Datum: middle of the heater's front edge, on the bench; y back, z up (mm).

- Closes a mains heater from below and carries it, up to 50 N, on four feet 3 high.
- Fits inside a cover that is 202 x 190 at z 3, corners 17.5, narrowing upward by 1.3 degrees.
- Above it is a steel box, x ±93, y 16 to 146, its floor at z 11 closed but for a 5 mm hole at (0, 111) under a thermal cut-out, with M3 threads at (±71, 33) and (±71, 115). The cover has bosses for 2.9 screws at (±88, 178), z 9.
- Cooling air enters here; no opening may face live parts.
- A docking socket sits on z 13 with 2.9 screws at (±16, 12.2). A console's tongue, 36 x 16 at z 20, enters from the front as far as y 7, and the heater must lift off it.
- 1,500 a year.

The steel box and its insulation keep heat away, so flame-retardant PC-ABS is enough and costs less than a hot-running plastic.

The floor is 2.5 mm thick, 201.3 x 189.3 mm, which leaves about 0.3 mm a side in the cover. A 4 mm upstand and four ribs, 3 mm high, stiffen it. Beside the ribs lie 24 slots of 30 x 3 mm, some 2,100 mm² in all, every one under closed steel: the hole in the box's floor lies 11.5 mm behind the last of them.

Six bosses rise to meet the box and the cover. They are hollow from below, so the screw heads sink in and clamp 2.5 mm of plastic. The four under the box carry its weight down to the floor.

At the front, a hood surrounds the flared dock pocket, 1.8 mm thick at back and top and 2.4 mm at the sides, and two posts hold the socket. The pocket is open below: the heater lifts off the tongue, and the mould needs no slide.

The part in build123d (millimetres):

```python
"""Base."""

from math import radians, tan
from build123d import *

WALL, DRAFT, FLOOR_Z = 2.5, 0.6, 3
PILOT, CLEAR, BOSS_D = 2.3, 3.4, 6  # for 2.9 thread-forming screws
WIDTH = 207
DEPTH = 195
CORNER = 20
TAPER = 1.3
SKIRT_Z = 2
BAY_Y = 81
DOCK_Y, DOCK_Z, DOCK_FLARE, DOCK_PLAY, DOCK_HEADROOM = 7, 20, 25, 0.3, 1.2  # the contact faces, and the pocket that leads to them
DOCK_W, DOCK_H, DOCK_SCREWS = 23, 14, [(-16, 12.2), (16, 12.2)]
SHIELD_Z = 11
FLOOR_SCREWS = [(x, y) for x in (-71, 71) for y in (-48, 34)]
BASE_SCREWS, BASE_SCREW_Z = [(-88, 178), (88, 178)], 9
TONGUE_W = 36
TONGUE_H = 16
LOW = (Align.CENTER, Align.CENTER, Align.MIN)


def lean(length, angle=DRAFT):
    return length * tan(radians(angle))


def slab(w, d, r, start, end, taper=0, at=(0, 0), on=Plane.XY, mode=Mode.ADD):
    """A rounded pad or pocket from z = start to z = end, narrowing on its way."""
    with BuildSketch(on.offset(start)) as outline:
        with Locations(at):
            RectangleRounded(w, d, r)
    face = outline.sketch.face() if end > start else -outline.sketch.face()
    extrude(face, abs(end - start), taper=taper, mode=mode)


def pins(spots, d, root, tip, mode=Mode.ADD, draft=DRAFT):
    """Bosses or cored holes from z = root to z = tip, d across at the tip and drafted toward the root."""
    radii = (d / 2 + lean(abs(tip - root), draft), d / 2)
    with Locations(*[(x, y, min(root, tip)) for x, y in spots]):
        Cone(*(radii if tip > root else radii[::-1]), abs(tip - root), align=LOW, mode=mode)


def rod(d, start, end, spots=((0, 0),), mode=Mode.ADD):
    with Locations(*[(x, y, min(start, end)) for x, y in spots]):
        Cylinder(d / 2, abs(end - start), align=LOW, mode=mode)


def in_bay(spots):
    return [(x, BAY_Y + y) for x, y in spots]


BASE_BOSSES = [(in_bay(FLOOR_SCREWS), SHIELD_Z), (BASE_SCREWS, BASE_SCREW_Z)]


def dock_pocket(grow=0):
    """Flared, so that it leads the console's tongue in and can't pry it, and open below, so that the module lifts off it."""
    half, back = TONGUE_W / 2 + 0.2 + grow, DOCK_Y + 0.3 + grow
    mouth = half + lean(back + 2, DOCK_FLARE)
    with BuildPart() as pocket:
        with BuildSketch(Plane.XY.offset(SKIRT_Z)):
            Polygon((-mouth, -2), (mouth, -2), (half, back), (-half, back), align=None)
        extrude(amount=DOCK_Z + TONGUE_H / 2 + DOCK_HEADROOM + grow - SKIRT_Z, taper=DRAFT)
    return pocket.part


def base_hollows():
    """The wells in which the base's screws sit, and the dock's pocket."""
    with BuildPart() as hollows:
        for spots, z in BASE_BOSSES:
            pins(spots, 8.4, FLOOR_Z, z - WALL, draft=1)
        add(dock_pocket(DOCK_PLAY))
    return hollows.part


top, w, d, r = FLOOR_Z + WALL, WIDTH - 2 * WALL - 0.7, DEPTH - 2 * WALL - 0.7, CORNER - WALL - 0.3
seat = DOCK_Z - DOCK_H / 2
with BuildPart() as base:
    add(dock_pocket(DOCK_PLAY + 1.8))  # hood round the pocket
    slab(w, d, r, FLOOR_Z, 2 * DOCK_Z, TAPER, (0, DEPTH / 2), mode=Mode.INTERSECT)
    with BuildPart():
        slab(w, d, r, FLOOR_Z, top + 4, TAPER, (0, DEPTH / 2))
        slab(w - 3.6, d - 3.6, r - 1.8, top + 4, top, 1, (0, DEPTH / 2), mode=Mode.SUBTRACT)
    for x in (-50, -20, 20, 50):
        slab(1.5, d - 14, 0.5, top, top + 3, DRAFT, (x, DEPTH / 2 + 6))
    for spots, z in BASE_BOSSES:
        pins(spots, 12.2, top, z, draft=1)
        rod(CLEAR, z - WALL, z, spots, Mode.SUBTRACT)
    pins(DOCK_SCREWS, BOSS_D + 0.6, top, seat)
    pins(DOCK_SCREWS, PILOT, seat, seat - 8.3, Mode.SUBTRACT)
    add(base_hollows(), mode=Mode.SUBTRACT)
    slab(DOCK_W + 0.9, 6, 0.5, 2 * DOCK_Z, seat, DRAFT, (0, DOCK_Y + 2.2), mode=Mode.SUBTRACT)
    with BuildSketch(Plane.XY.offset(FLOOR_Z)):  # air inlets, all clear of the hole in the steel box's floor
        with Locations((0, 64)), GridLocations(10, 36, 12, 2):
            SlotOverall(30, 3, rotation=90)
    extrude(amount=WALL, mode=Mode.SUBTRACT)

result = base.part
```
